In the middle of a pesticide tank's cap, a button holds the cap's tether and carries a two-way air valve. From the cap's top, the hole is 12.4 mm across down to 3.1 mm, with a mouth eased to 13.6 mm, then 10.2 mm down to the underside at 4.4 mm. A 10 x 1.5 mm O-ring seals in the wide part. The tether's ring, 2 mm thick, 14.6 mm inside and 27 mm outside, must turn freely on top. The valve, for a 7 mm bore with a 9 mm flange, goes in from below. The button is pressed in by thumb; 3,000 a year.

PP resists the pesticide and gives enough for a snap fit, so no screw or nut hangs in the tank. The mould parts along the axis to free the barbs, and its halves form the cuts round them; a slide forms the bore.

A 30 mm head covers the tether's ring. The 14 mm neck under it is 2.3 mm high, which leaves the ring 0.3 mm of play, and it rests on the cap outside the eased mouth.

A 12.2 mm step reaches 1 mm into the hole and pushes the O-ring home. Below it the stem is 10 mm, so the ring has (12.4 - 10) / 2 = 1.2 mm and is squeezed by 20%. Four barbs, 10.9 mm across, catch under the cap by 0.35 mm a side. On a closed ring, 3.6 mm long with a wall of about 1.5 mm, a thumb couldn't press them in: it would have to shrink by 10.9 - 10.2 = 0.7 mm, or 6%. Even at a mean of 15 MPa, half of PP's yield, it would push outward with 2 x pi x 15 x 3.6 x 1.5 = 510 N, which the barb's 17 degree ramp and a friction of 0.3 turn into some 330 N of thrust, against a thumb's 100 N or so. Slits from below wouldn't free it, as they must stop short of the O-ring, 1.3 mm above the barbs.

So the stem's end hangs from two bridges, 3 mm wide, and is slit into four arms that reach round the bore, each with a barb at its tip. An arm is 0.9 mm thick and bends over some 3.2 mm. Giving way by 0.35 mm strains it by 1.5 x 0.9 x 0.35 / 3.2² = 4.6%, about half of what PP bears before it yields, and at a modulus of 1,400 MPa takes 1400 x 3.6 x 0.9³ x 0.35 / (4 x 3.2³) = 10 N. Four arms make 40 N, or 26 N of thrust, which leaves the thumb some 70 N for the O-ring and the valve's soft rubber. Against a pull, each bridge is about 1.6 mm thick in the gap over the arms and stands 2.7 mm outside its barbs, so it yields at 30 x 3 x 1.6² / 6 / 2.7 = 14 N. The two hold 28 N; the cap on its tether weighs less than 1 N, but a hard tug by hand can pull the button out. Pressing in bends the bridges the other way with 26 / 2 = 13 N each, close to their limit, so the first buttons must be checked for bent bridges and for four barbs that have caught.

The 7 mm bore seats the valve, and the stem's end is 9 mm across to match its flange. The cuts end 3.8 mm below the cap's top, clear of the O-ring's seat, and the valve's 5 mm body reaches 0.8 mm above them to seal the bore. Air passes through a 2.5 mm hole in the head.

CAD program (CadQuery, mm):

```python
"""Vent button. z = 0 on the cap. It snaps into the cap, and the tether's ring turns under its head. Its step pushes the O-ring through the cap's lead-in."""

import cadquery as cq

FILLER_CAP_T = 3.4
BUTTON_D, BUTTON_NECK = 30, 14
BUTTON_STEM, BUTTON_L, VALVE_D, VENT_D = 10, 8, 7, 2.5
VENT_GLAND = (12.4, 2.1)
VENT_LEAD = 1
VENT_BOSS_T = FILLER_CAP_T + VENT_LEAD
TETHER_T = 2
ARM_WALL, ARM_SLIT, ARM_SLOT = 0.9, 1.6, 0.6  # four arms at the stem's end: thickness, gap between their tips, and gap over them
BARBS_W, BRIDGES = 4, (9.4, 3)  # width of each pair of barbs; the bridges that carry the arms: across both, and width

under, stem, bore, step = TETHER_T + 0.3, BUTTON_STEM / 2, VALVE_D / 2, VENT_GLAND[0] / 2 - 0.1
button = (
    cq.Workplane("XZ")
    .polyline([(bore, -BUTTON_L), (stem - 0.5, -BUTTON_L), (stem + 0.45, -VENT_BOSS_T - 0.4), (stem + 0.45, -VENT_BOSS_T), (stem, -VENT_BOSS_T),
               (stem, -VENT_LEAD), (step, -VENT_LEAD), (step, 0), (BUTTON_NECK / 2, 0), (BUTTON_NECK / 2, under),
               (BUTTON_D / 2, under + 0.3), (BUTTON_D / 2, under + 3), (VENT_D / 2, under + 3.4), (VENT_D / 2, under + 1), (bore - 0.2, under + 1)])
    .close()
    .revolve(360, (0, 0, 0), (0, 1, 0))
    .edges(cq.selectors.RadiusNthSelector(-1)).edges(">Z")  # the head's upper rim
    .fillet(1.2)
)

# thins the arms, leaves barbs only at their tips, and slits them apart
around_arms = (
    cq.Sketch()
    .circle(stem + 1)
    .circle(bore + ARM_WALL, mode="s")
    .rect(BARBS_W, BUTTON_D, mode="s")
    .rect(*BRIDGES, mode="s")
    .rect(ARM_SLIT, BUTTON_D)
)
button = button.cut(
    cq.Workplane("XY", origin=(0, 0, -BUTTON_L)).placeSketch(around_arms).extrude(BUTTON_L - VENT_BOSS_T)
)

# frees the arms from the stem, up to the bridges; stays below the O-ring and the valve's top
over_arms = cq.Sketch().circle(stem + 1).rect(BUTTON_D, BRIDGES[1], mode="s")
button = button.cut(
    cq.Workplane("XY", origin=(0, 0, -VENT_BOSS_T)).placeSketch(over_arms).extrude(ARM_SLOT)
)

result = button
```
